This shaft joins a worm box to the small chain sprocket beneath it. The datum is the lower face of the worm wheel's hub.

Upwards, the hub is 78 mm long with an 18 mm bore, a 30 mm outside diameter and a 6 x 6 x 32 key at mid-length, 3.5 mm deep in the shaft. Downwards, the sprocket's hub runs from 24 to 49 mm; it has a 14 mm bore, a 28 mm outside diameter and a 5 x 5 x 16 key centred at 37 mm, 3 mm deep in the shaft. The chain pulls sideways at 26.65 mm. Between the two, from 15 to 17 mm, the shaft passes a cover plate with a 26 mm hole.

Both hubs must be held endways and come off for service. Peak torque is 26 N m with 1.3 kN of chain pull, at 18 rpm. We need 300 a year.

Each hub needs a face to be pulled against, so a collar sits between them: 24 mm long and 22 mm across, which leaves 2 mm all round in the cover's hole. Each end of the shaft stops 0.5 mm short of its hub, so an end washer clamps the hub and not the shaft. The upper end is tapped M6, the lower M5.

The chain pull bends the shaft most where it enters the worm wheel: 1,300 x 26.65 = 34.6 N m, or 61 MPa in 18 mm. At the small key, 26 N m is 3.7 kN, which presses on the seat with 112 MPa over 3 x 11 mm. C45 carries both.

It is turned from bar, with two milled keyseats. The thinnest place is between the lower keyseat and the M5 thread, 1.5 mm; an M6 there would leave 1 mm.

The model, in FreeCAD:

```python
"""Output shaft."""

import FreeCAD as App
import Part
from FreeCAD import Vector

LEAD_IN = 0.5
BEARING_W = 22
BEARING_TOP = 296
BEARING_SPAN = 70
SPACER_L = BEARING_SPAN - BEARING_W
BEARING_SEAT = BEARING_TOP - BEARING_W - BEARING_SPAN
BOX_HUB_L = 78
OUTPUT_Z = 219
SMALL_L = 25
SMALL_BORE = 14
WHEEL_TOP = BEARING_SEAT - SPACER_L
SHAFT_D, SHAFT_COLLAR, SHAFT_SCREW, SHAFT_SCREW_DEPTH = 18, 22, 6, 14
SHAFT_END, SHAFT_SHOULDER, SHAFT_SEAT, SHAFT_TOP = WHEEL_TOP - SMALL_L + 0.5, WHEEL_TOP, OUTPUT_Z - BOX_HUB_L / 2, OUTPUT_Z + BOX_HUB_L / 2 - 0.5
BOX_KEY = (6, 6, 32, 3.5, OUTPUT_Z)
SMALL_KEY = (5, 5, 16, 3, 143)
PITCH = {3: 0.5, 4: 0.7, 5: 0.8, 6: 1, 8: 1.25, 10: 1.5, 20: 2.5}
TAP_DRILL = {3: 2.5, 4: 3.3, 5: 4.2, 6: 5, 8: 6.8, 10: 8.5}


def turn(section):
    """Revolves a half section (radius, z) about z."""
    points = [Vector(r, 0, z) for r, z in section]
    face = Part.Face(Part.makePolygon(points + points[:1]))
    return face.revolve(Vector(0, 0, 0), Vector(0, 0, 1), 360)


def tapped(d, depth, place, direction):
    """Blind threads, drilled three pitches deeper."""
    thread = Part.makeCylinder(d / 2, depth, place, direction)
    drill = Part.makeCylinder(TAP_DRILL[d] / 2, depth + 3 * PITCH[d], place, direction)
    return thread.fuse(drill)


def keyseat(key, shaft_d, z0):
    """The seat of a parallel key on +x of a shaft whose origin lies at height z0."""
    width, _, length, depth, z = key
    x, r = shaft_d / 2 - depth, width / 2
    low, high = z - z0 - length / 2, z - z0 + length / 2
    a, b = Vector(x, r, low + r), Vector(x, r, high - r)
    c, d = Vector(x, -r, high - r), Vector(x, -r, low + r)
    wire = Part.Wire([
        Part.LineSegment(a, b).toShape(),
        Part.Arc(b, Vector(x, 0, high), c).toShape(),
        Part.LineSegment(c, d).toShape(),
        Part.Arc(d, Vector(x, 0, low), a).toShape(),
    ])
    return Part.Face(wire).extrude(Vector(depth + 1, 0, 0))


SHAFT_R, SEAT_R = (SHAFT_D - 0.02) / 2, (SMALL_BORE - 0.02) / 2
SHAFT_UPPER = [(SHAFT_R - 1, SHAFT_TOP - SHAFT_SEAT), (SHAFT_R, SHAFT_TOP - SHAFT_SEAT - 1), (SHAFT_R, 0), (SHAFT_COLLAR / 2, 0)]
SHAFT_LOWER = [(r, z - SHAFT_SEAT) for r, z in ((SEAT_R - LEAD_IN, SHAFT_END), (SEAT_R, SHAFT_END + LEAD_IN), (SEAT_R, SHAFT_SHOULDER), (SHAFT_COLLAR / 2, SHAFT_SHOULDER))]
SMALL_SCREW, SMALL_SCREW_DEPTH = 5, 11

shaft = turn([(0, SHAFT_END - SHAFT_SEAT), *SHAFT_LOWER, *SHAFT_UPPER[::-1], (0, SHAFT_TOP - SHAFT_SEAT)])
shaft = shaft.cut(keyseat(BOX_KEY, SHAFT_D, SHAFT_SEAT))
shaft = shaft.cut(keyseat(SMALL_KEY, SMALL_BORE, SHAFT_SEAT))
shaft = shaft.cut(tapped(SHAFT_SCREW, SHAFT_SCREW_DEPTH, Vector(0, 0, SHAFT_TOP - SHAFT_SEAT), Vector(0, 0, -1)))
shaft = shaft.cut(tapped(SMALL_SCREW, SMALL_SCREW_DEPTH, Vector(0, 0, SHAFT_END - SHAFT_SEAT), Vector(0, 0, 1)))

result = shaft.removeSplitter()
Part.show(result)
```
